Design the base of a linear axis. It carries a guide rail and two blocks that hold a drive screw, and bolts to a machine bed. Datum: motor end face X0, underside Z0, centre Y0; end caps fix the length at 691 mm.

- Rail: 20 mm wide, 570 long from X97, underside at Z10, M5 screws every 60 mm from X112. Its guide block's body is 42 mm wide; the block's flange passes at Z29.
- Screw blocks: 45 mm wide feet at Z14; M5 threads at X57, 88 and 675, 4 mm dowels at X72.5 and 685.5, all at Y±17.5.
- Bed: M6 at Y±27, X116 to 616 every 100; 6 mm dowels at X166 and 566, Y-27.
- Side covers: against Y±33, M4 at X6.5 and 684, Z9.5.
- Motor cap: M3 at Y±26, Z5.
- A 7 mm lead enters at Y-16, Z12.5 and is tied down at X7, Y-2. Two M4 earth screws at X19 and 43, Y29.5, from above.

Loads: 15 kg of payload, 166 N along X at Z98. 1,500 a year.

The section is constant apart from holes and one pocket, so I extrude it in 6063-T6 and mill only the underside, ledges, rail seat and pocket.

It is a channel 66 mm wide and 27 high with 10 mm walls. The walls take the bed's M6 threads and end 2 mm under the guide block's flange. The channel is 46 mm wide, which leaves 2 mm beside the block's body.

The rail seat is 21 mm wide for the 20 mm rail. One wall is the reference edge, and the spare millimetre lies opposite. The 10 mm floor gives the M5 rail screws their thread.

The screw blocks are bolted from below. Counterbores 6 mm deep sink the heads clear of the bed and leave 8 mm of metal above them. The ledges are held 4 ±0.015 mm above the rail seat, because they set the screw parallel to the rail.

At the motor end a pocket 42 mm wide and 45 long goes down to Z8. The lead then lies 1 mm above its floor, with room for the tie's strap.

The model, in CadQuery:

```python
"""Base. Its motor end face is X0. Unless noted, the constants' places along X count from the motor cap's outer face, 14 mm further out; BODY_X is taken off them below."""

import math
import cadquery as cq

LENGTH = 709
MOTOR_CAP_L, FAR_CAP_L = 14, 4
BODY_X, BODY_END = MOTOR_CAP_L, LENGTH - FAR_CAP_L
BODY_L = BODY_END - BODY_X
PITCH = {2.5: 0.45, 3: 0.5, 4: 0.7, 5: 0.8, 6: 1}  # ISO metric coarse
CLEAR = {2.5: 2.9, 3: 3.4, 4: 4.5, 5: 5.5, 6: 6.6}  # ISO 273 medium
MOUTH = 0.25
DRILL_POINT, RUN_OUT = 140, 3  # a blind thread is drilled this many pitches deeper
STRIP_Y = 35
COVER_T, TIP_R = 2, 0.5
LOWER_SCREW_Z = 9.5
CAP_SIDE_SCREW_X = 20.5
FAR_SCREW_X = 698
LOWER_SCREWS_X = (CAP_SIDE_SCREW_X, FAR_SCREW_X)
COVER_THREAD = 8
BASE_Y, BASE_H = STRIP_Y - COVER_T, 27
CHANNEL_Y, LEDGE_Z = 23, 14
RAIL_SEAT_Z, RAIL_SEAT_W = 10, 21
BAY_END, BAY_Y, BAY_Z, BAY_R = 59, 21, 8, 7  # lead bay under the motor
FIXING_Y, FIXING_DEPTH = 27, 12
FIXINGS_X = range(130, 631, 100)  # M6 to the bed
BED_DOWELS_X, BED_DOWEL_D, BED_DOWEL_DEPTH = (180, 580), 6, 8  # 6 H7
RAIL_X = 111
RAIL_L = 570
RAIL_W = 20
RAIL_HOLES = range(15, RAIL_L, 60)  # from the rail's motor end
HOUSING_X = 63
FAR_BLOCK_L = 22
FAR_BLOCK_X = BODY_END - FAR_BLOCK_L
BLOCK_BOLT_Y = 17.5
HOUSING_BOLTS, HOUSING_DOWEL = (8, 39), 23.5  # from the motor-side face of the screw block at the motor end
FAR_BOLTS, FAR_DOWEL = (6,), 16.5  # from the motor-side face of the screw block at the far end
BLOCK_BOLTS = [(start + x, s * BLOCK_BOLT_Y) for start, row in ((HOUSING_X, HOUSING_BOLTS), (FAR_BLOCK_X, FAR_BOLTS)) for x in row for s in (-1, 1)]
BLOCK_DOWELS = [(x, s * BLOCK_BOLT_Y) for x in (HOUSING_X + HOUSING_DOWEL, FAR_BLOCK_X + FAR_DOWEL) for s in (-1, 1)]
BLOCK_CBORE_D, BLOCK_CBORE = 9.5, 6
DOWEL_D = 4
DOWEL_DEPTH = 7
MOTOR_W = 50
FOOT_SCREW_Y, FOOT_SCREW_Z, CAP_THREAD = 26, 5, 7.5
POWER_Y = -16
CLAMP_X = 21
CLAMP_REACH = 14
CLAMP_Y = POWER_Y + CLAMP_REACH
EARTH_X, BOND_X, EARTH_Y = 57, 33, MOTOR_W / 2 + 4.5  # earth core and motor bond, on the base's rear wall; their screws pass the motor
EARTH_THREAD = 8
UP = (0, 0, 1)
DOWN = (0, 0, -1)
LEFT = (-1, 0, 0)
SIDES = (-1, 1)


def facing(point, normal):
    """A place on a face, with its z along the face's normal."""
    return cq.Location(cq.Plane(point, normal=normal))


def turned(places, profile):
    """Solids of revolution about each place's z from corners (r, z)."""
    tool = cq.Workplane("XZ").polyline(profile).close().revolve(360, (0, 0, 0), (0, 1, 0)).val()
    return cq.Workplane("XY").newObject([tool.moved(place) for place in places])


def point_length(d):
    return d / 2 / math.tan(math.radians(DRILL_POINT / 2))


def tapped(places, d, depth):
    """Blind threads, with the tap drill running on below them."""
    core, deep = d - PITCH[d], depth + RUN_OUT * PITCH[d]
    return turned(places, [(0, 0), (d / 2 + MOUTH, 0), (d / 2, -MOUTH), (d / 2, -depth), (core / 2, -depth), (core / 2, -deep), (0, -deep - point_length(core))])


def reamed(places, d, depth):
    """Blind dowel holes, drilled 0.2 under and 1 deeper."""
    core = d - 0.2
    return turned(places, [(0, 0), (d / 2 + MOUTH, 0), (d / 2, -MOUTH), (d / 2, -depth), (core / 2, -depth), (core / 2, -depth - 1), (0, -depth - 1 - point_length(core))])


# The channel; the rail seat's near wall is the reference edge.
near, far = -RAIL_W / 2, RAIL_SEAT_W - RAIL_W / 2
base = (
    cq.Workplane("YZ")
    .polyline([
        (BASE_Y, 0), (BASE_Y, BASE_H), (CHANNEL_Y, BASE_H), (CHANNEL_Y, LEDGE_Z),
        (far, LEDGE_Z), (far, RAIL_SEAT_Z), (near, RAIL_SEAT_Z), (near, LEDGE_Z),
        (-CHANNEL_Y, LEDGE_Z), (-CHANNEL_Y, BASE_H), (-BASE_Y, BASE_H), (-BASE_Y, 0),
    ])
    .close()
    .extrude(BODY_L)
    .edges("|X and <Z").fillet(TIP_R)
    .edges("|X and >Z").fillet(1.5)
)

bay = (
    cq.Workplane("XY", origin=(0, 0, BAY_Z))
    .rect(2 * (BAY_END - BODY_X), 2 * BAY_Y)
    .extrude(BASE_H)
    .edges("|Z").fillet(BAY_R)
)
base = base.cut(bay)

base = (
    base.copyWorkplane(cq.Workplane("XY", origin=(0, 0, RAIL_SEAT_Z)))
    .pushPoints([(RAIL_X + x - BODY_X, 0) for x in RAIL_HOLES])
    .cskHole(5, 5 + 2 * MOUTH, 90)
    .copyWorkplane(cq.Workplane("XY", origin=(0, 0, BAY_Z)))
    .pushPoints([(CLAMP_X - BODY_X, CLAMP_Y)])
    .cskHole(4, 4 + 2 * MOUTH, 90)
    .copyWorkplane(cq.Workplane("YX"))
    .pushPoints([(y, x - BODY_X) for x, y in BLOCK_BOLTS])
    .cboreHole(CLEAR[5], BLOCK_CBORE_D, BLOCK_CBORE)
)

base = (
    base
    .cut(tapped([facing((x - BODY_X, EARTH_Y, BASE_H), UP) for x in (EARTH_X, BOND_X)], 4, EARTH_THREAD))
    .cut(reamed([facing((x - BODY_X, y, LEDGE_Z), UP) for x, y in BLOCK_DOWELS], DOWEL_D, DOWEL_DEPTH))
    .cut(tapped([facing((x - BODY_X, s * FIXING_Y, 0), DOWN) for x in FIXINGS_X for s in SIDES], 6, FIXING_DEPTH))
    .cut(reamed([facing((x - BODY_X, -FIXING_Y, 0), DOWN) for x in BED_DOWELS_X], BED_DOWEL_D, BED_DOWEL_DEPTH))
    .cut(tapped([facing((x - BODY_X, s * BASE_Y, LOWER_SCREW_Z), (0, s, 0)) for x in LOWER_SCREWS_X for s in SIDES], 4, COVER_THREAD))
    .cut(tapped([facing((0, s * FOOT_SCREW_Y, FOOT_SCREW_Z), LEFT) for s in SIDES], 3, CAP_THREAD))
)

result = base
```
